Each front lift motor of a VTOL drone hangs under the end of a boom and needs a streamlined cover in two halves that come off for service; this is the left half, used on both booms, so 60 are made a year. From the motor's axis and the boom's, the motor's turning bell is 120 mm across and lies 10 to 58 mm below the boom's axis, its rotor turns below that, and the 95.25 mm boom begins 81 mm aft. The half can be held by M4 threads in the boom's side 176 mm aft and in a bulkhead 56 mm ahead, 22 and 58 degrees above the side; it meets rain, sun and propeller wash.

The cover carries only air loads, so it is a 1.2 mm ASA shell, thermoformed, trimmed and drilled. Splitting the pod upright along the middle gives a half without undercuts, and both halves come off sideways past the rotor.

The outside grows to 82 mm radius at the motor and tapers to 49.5 mm, close round the boom. The size follows from the bottom edge: I open the pod 50 mm below the boom's axis, where the inside is still √(80.8² - 50²) = 63.5 mm from the middle. The 60 mm bell then turns with 3.5 mm to spare. The open bottom also drains rain.

Three 4.5 mm holes take the screws: one at the boom and two near the nose, so that the front can't flap in the rotor's wash. The edge lies 0.09 mm short of the middle, so the halves close without forcing.

The model, in FreeCAD:

```python
"""Left front pod."""

import math

import FreeCAD as App
import Part
from FreeCAD import Vector

SEAM = 0.09  # from a shell's rim to its parting
CLEAR = {3: 3.4, 4: 4.5, 5: 5.5, 6: 6.6, 8: 9}
FRONT_POD = ((-92, 8), (-84, 37), (-62, 61), (-30, 78), (0, 82), (35, 78), (76, 63), (115, 53), (150, 49.5), (230, 49.5))  # station, radius
POD_WALL = 1.2
POD_MOUTH = -50
FRONT_POD_END = 200
FRONT_POD_SCREWS = (176,)
NOSE_SCREW_Y = -56
NOSE_SCREW_TURNS = (22, 58)
X = Vector(1, 0, 0)


def block(x0, x1, y0, y1, z0, z1):
    return Part.makeBox(x1 - x0, y1 - y0, z1 - z0, Vector(x0, y0, z0))


def nose_lead(rows):
    """How far ahead of its first row a round nose would close."""
    (y0, r0), (y1, r1) = rows[:2]
    return (y1 - y0) * r0 ** 2 / (r1 ** 2 - r0 ** 2)


def eased(rows, u):
    """The value at u, on a curve through the rows that never overshoots them."""
    knots = [row[0] for row in rows]
    gaps = [b - a for a, b in zip(knots, knots[1:])]
    rates = [(b[1] - a[1]) / gap for a, b, gap in zip(rows, rows[1:], gaps)]
    slopes = [rates[0], *(2 * p * q / (p + q) if p * q > 0 else 0 for p, q in zip(rates, rates[1:])), rates[-1]]
    k = min(max(sum(knot <= u for knot in knots) - 1, 0), len(rows) - 2)
    t, h = (u - knots[k]) / gaps[k], gaps[k]
    a, b = rows[k][1], rows[k + 1][1]
    p, q = slopes[k], slopes[k + 1]
    return (1 + 2 * t) * (1 - t) ** 2 * a + t * (1 - t) ** 2 * h * p + t * t * (3 - 2 * t) * b + t * t * (t - 1) * h * q


def faired(rows, y):
    """Radius at station y."""
    lead = nose_lead(rows)

    def knot(s):
        return math.sqrt(s - rows[0][0] + lead)

    return eased([(knot(station), radius) for station, radius in rows], knot(y))


def inset_row(rows, y, inset):
    """The row of the surface that lies inset inside the body."""
    radius = faired(rows, y)
    slope = (faired(rows, y + 0.01) - radius) / 0.01
    return y + inset * math.sin(math.atan(slope)), radius - inset / math.hypot(1, slope)


def body_point(row, turn, side=1):
    y, radius = row
    return Vector(side * radius * math.cos(turn), y, radius * math.sin(turn))


def body_section(row):
    """A round section, as two even cubic splines from keel to spine."""
    y, radius = row
    step = math.pi / 12
    outer = (y, 3 * radius / (2 + math.cos(step)))
    edges = []
    for side in (1, -1):
        keel = body_point(row, -math.pi / 2, side)
        spine = body_point(row, math.pi / 2, side)
        handle = X * (side * radius * math.sin(step) / (2 + math.cos(step)))
        poles = [keel, keel + handle,
                 *(body_point(outer, k * step - math.pi / 2, side) for k in range(1, 12)),
                 spine + handle, spine]
        curve = Part.BSplineCurve()
        curve.buildFromPolesMultsKnots(poles, [4] + [1] * 11 + [4], [float(k) for k in range(13)], False, 3)
        edges.append(curve.toShape())
    return Part.Wire(edges)


def body(rows, inset=0.0, count=44):
    lead = nose_lead(rows)
    first, last = math.sqrt(lead), math.sqrt(rows[-1][0] - rows[0][0] + lead)
    stations = [rows[0][0] - lead + (first + (last - first) * k / (count - 1)) ** 2 for k in range(count)]
    return Part.makeLoft([body_section(inset_row(rows, y, inset)) for y in stations], True, False, False, 8)


def on_body(rows, y, turn):
    """The place on a body's left skin, and the way outward there."""
    radius = faired(rows, y)
    slope = (faired(rows, y + 0.1) - radius) / 0.1
    return body_point((y, radius), turn), Vector(math.cos(turn), -slope, math.sin(turn)).normalize()


def pierce(d, place, reach=12):
    """A hole through a skin, square to it."""
    point, out = place
    return Part.makeCylinder(d / 2, 2 * reach, point - out * reach, out)


def pod_screws(rows, stations):
    return [(Vector(faired(rows, y), y, 0), X) for y in stations]


NOSE_SCREWS = [on_body(FRONT_POD, NOSE_SCREW_Y, math.radians(turn)) for turn in NOSE_SCREW_TURNS]
FRONT_POD_HOLES = pod_screws(FRONT_POD, FRONT_POD_SCREWS) + NOSE_SCREWS


def pod_half(rows, start, end, screws):
    part = body(rows).common(block(SEAM, 100, start, end, POD_MOUTH, 100))
    part = part.cut(body(rows, POD_WALL))
    for place in screws:
        part = part.cut(pierce(CLEAR[4], place, 4))
    return part


result = pod_half(FRONT_POD, -100, FRONT_POD_END, FRONT_POD_HOLES)
Part.show(result)
```
